- Holds the rear bearing of a cone spindle in its housing. This bearing locates the shaft lengthwise.
- Datum: the housing's rear face, on the shaft's axis; distances in mm, positive to the rear.
- The 6207 bearing (35 x 72 x 17) sits in a 72 bore against a shoulder. Its rear face is at -5.
- The housing's face is a round boss of 120, with four M8 threads, 24 deep, on a 90 circle.
- A spacer of 45 diameter turns with the shaft through the cap, at 906 rpm.
- A duplex chain runs behind, over the screws' circle. Its pins come as near as 18.
- The wires run across the shaft, so lengthwise load is small.
- Chain oil drips here; the bearing is sealed.
- Two spindles a machine, 80 caps a year.

The cap must press on the bearing's outer ring alone and stay clear of the chain. It is turned from C45 bar, from both sides.

A spigot 5.3 mm long reaches in to the bearing. Its outside is 71.95 mm, so it centres the cap in the 72 mm bore. Its inside is 64 mm, so it touches only the outer ring.

A 5 mm spigot wouldn't surely press. Its flange would seat on the housing just as the spigot reached -5, and a 6207 may be up to 0.12 mm narrower than 17, which would leave the ring that much play. With 5.3 mm the flange stands 0.18 to 0.3 mm off the housing, and the screws press on the ring. The smaller gap, 0.18 mm, is what the bore's depth and the spigot's length may be out together. The cap's rear face comes to 13.3 mm at most.

The flange is 13 mm thick, and the M8 heads are sunk 8 mm, flush with its face. That leaves 18 - 13.3 = 4.7 mm to the chain's pins. Heads standing on the face would reach 21.3 mm and foul the chain. A 5 mm flange with the heads on top would need the same depth and be less stiff.

Under each head 5 mm of steel remains. The flange's 120 mm diameter matches the housing's boss. The 46 mm bore leaves 0.5 mm round the turning spacer, a narrow gap for dripping oil.

The part in OpenSCAD (millimetres):

```openscad
// Rear cap.

$fn = 192;

eps = 0.01;

CLEAR_8 = 9;  // clearance hole, ISO 273
COUNTERBORE_8 = 14;
B6207 = [35, 72, 17];
HOUSING_Y1 = 417;
CORE_D = 64;
CONE_BEARING_Y = [20, 395];
CAP_D = 120;
CAP_PCD = 90;
REAR_CAP_T = 13;
REAR_CAP_BORE = 46;
REAR_CAP_SINK = 8;  // the screw heads stay 4.7 from the chain's pins
REAR_CAP_GAP = 0.3;  // under the flange, so that the spigot presses on a narrow bearing too

spigot = B6207[1] - 0.05;
end = CONE_BEARING_Y[1] + B6207[2] - HOUSING_Y1 - REAR_CAP_GAP;

// Half the section of the turned piece, with its chamfers.
module half_section() {
    polygon([
        [REAR_CAP_BORE / 2, 0],
        [CORE_D / 2, 0],
        [CORE_D / 2, end],
        [spigot / 2 - 1, end],
        [spigot / 2, end + 1],
        [spigot / 2, 0],
        [CAP_D / 2 - 0.5, 0],
        [CAP_D / 2, 0.5],
        [CAP_D / 2, REAR_CAP_T - 1],
        [CAP_D / 2 - 1, REAR_CAP_T],
        [REAR_CAP_BORE / 2, REAR_CAP_T]
    ]);
}

// A counterbored screw hole, right through the cap.
module screw_hole() {
    translate([0, 0, -eps])
        cylinder(d = CLEAR_8, h = REAR_CAP_T + 2 * eps);
    translate([0, 0, REAR_CAP_T - REAR_CAP_SINK])
        cylinder(d = COUNTERBORE_8, h = REAR_CAP_SINK + eps);
}

difference() {
    rotate_extrude() half_section();
    for (k = [0 : 3])
        rotate([0, 0, 45 + 90 * k])
            translate([CAP_PCD / 2, 0, 0])
                screw_hole();
}
```
